Hold a toy drone's swing arm at both ends of its 110° travel, and leave it free in between. The spring sits still inside the arm's turning barrel.

Datum: pivot axis, lower lug's face at z = 0, angles from outward, mm.
- Lug: two 1 mm peg sockets, 1.2 deep, 3 from the axis at ±27°. A fixed spigot, 4.6 across, rises to z 1.7.
- Barrel: underside at z 0.15, bore radius 3.95, roof at z 3.3. It has 0.1 of play to each side on its pin.
- Two cams in the bore rise to radius 3.55. The arm folds anticlockwise, seen from above. With the arm open, one cam's flank stands at +115°; with it folded, the other's stands at −115°.
- Holding torque: about 12 mN·m at each end. A stalled motor twists the arm with 1.2 mN·m.
- Used daily; 800,000 a year.

Two ends of travel with one cam each suggest two legs on one heel. I mould a C in acetal, which stands repeated flexing and slides on the barrel.

The heel faces outward and two pegs press it into the lug, so the spring has no play. Each leg ends at 115° in a round bump that reaches 3.92 mm. That clears a centred bore by 0.03 mm. The barrel has 0.1 mm of play on its pin, so it may touch a bump, but it then shifts aside and the arm still swings freely. To pass a cam the bump must give 0.37 mm, or about 0.27 mm once the barrel has shifted. Between leg and spigot there is about 0.5 mm for it. To leave either end, the arm drags that end's bump away from the heel, so the leg yields and cannot wedge.

I set the inner circle 0.3 mm off centre. The ring then tapers from 1.15 mm at the heel to about 0.74 mm at the tips, which spreads the bending.

Only the heel stands on the lug. The legs are raised 0.15 mm so that they do not rub, and they stop 0.15 mm under the roof. At either end a cam keeps one leg bent by about 0.2 mm, and acetal slackens under a lasting bend: over months it may lose half its force. Half of 12 mN·m is 6 mN·m: five times the twist of a stalled motor, but only half of what the brief asks. The torque is still to be measured, on new springs and on springs that have rested at one end for 1,000 hours. If the rested ones fall short, the bumps must move to ±120° while the cams stay where they are. Each bump then rests behind its cam with its leg almost unbent, at the price that the arm turns about 5° before it meets the full torque.

CAD program (CadQuery, mm):

```python
"""Detent spring, drawn in place: the lug's face, the brief's z = 0, is at z = 13.1 here."""

from math import cos, radians, sin
import cadquery as cq

LEAD_IN = 0.3
LOW_LUG_Z = 13.1
BARREL_R, END_PLAY = 4.95, 0.15
BARREL_BORE_R = 3.95
SPRING_R, SPRING_ROOM_R, SPRING_OFFSET, SPRING_H, HEEL_X = 3.55, 2.7, 0.3, 3.15, 2
SPRING_PEG_R = 3
SPRING_PEG_ANGLE = 27
SPRING_PEG_D = 1
SPRING_PEG_H = 1.1
BUMP_R, BUMP_ANGLE, BUMP_PLAY = 0.55, 115, 0.03


def polar(r, angle):
    return r * cos(radians(angle)), r * sin(radians(angle))


SPRING_PEGS = [polar(SPRING_PEG_R, side * SPRING_PEG_ANGLE) for side in (-1, 1)]


def turned(*points):
    """A solid of revolution about z, from the corners (r, z) of its section."""
    return cq.Workplane("XZ").polyline(points).close().revolve(360, (0, 0), (0, 1))


def peg(d, length):
    """A peg that points down, with its lead-in."""
    return turned((0, 0), (d / 2 - 0.2, 0), (d / 2, LEAD_IN), (d / 2, length), (0, length))


def make_detent_spring():
    """Two tapering legs on a heel that is pegged to the lower lug, drawn free. One holds the arm open and the other folded,
    and each is drawn off its cam away from the heel, so that it gives way and cannot wedge. Between the cams the arm swings freely"""
    lug = cq.Workplane("XY", origin=(0, 0, LOW_LUG_Z))
    gap = (
        lug.polyline([(0, 0), polar(12, BUMP_ANGLE), polar(12, -BUMP_ANGLE)])
        .close()
        .extrude(SPRING_H)
    )
    bumps = (
        lug.pushPoints([polar(BARREL_BORE_R - BUMP_PLAY - BUMP_R, side * BUMP_ANGLE) for side in (-1, 1)])
        .circle(BUMP_R)
        .extrude(SPRING_H)
    )
    spring = (
        lug.circle(SPRING_R)
        .moveTo(-SPRING_OFFSET, 0)
        .circle(SPRING_ROOM_R)
        .extrude(SPRING_H)
        .cut(gap)
        .union(bumps)
    )
    # Only the heel stands on the lug
    relief = cq.Workplane("XY", origin=(HEEL_X - 2 * BARREL_R, 0, LOW_LUG_Z)).box(
        2 * BARREL_R, 2 * BARREL_R, END_PLAY, centered=(False, True, False)
    )
    spring = spring.cut(relief)
    for x, y in SPRING_PEGS:
        spring = spring.union(peg(SPRING_PEG_D, SPRING_PEG_H).translate((x, y, LOW_LUG_Z - SPRING_PEG_H)))
    return spring


result = make_detent_spring()
```
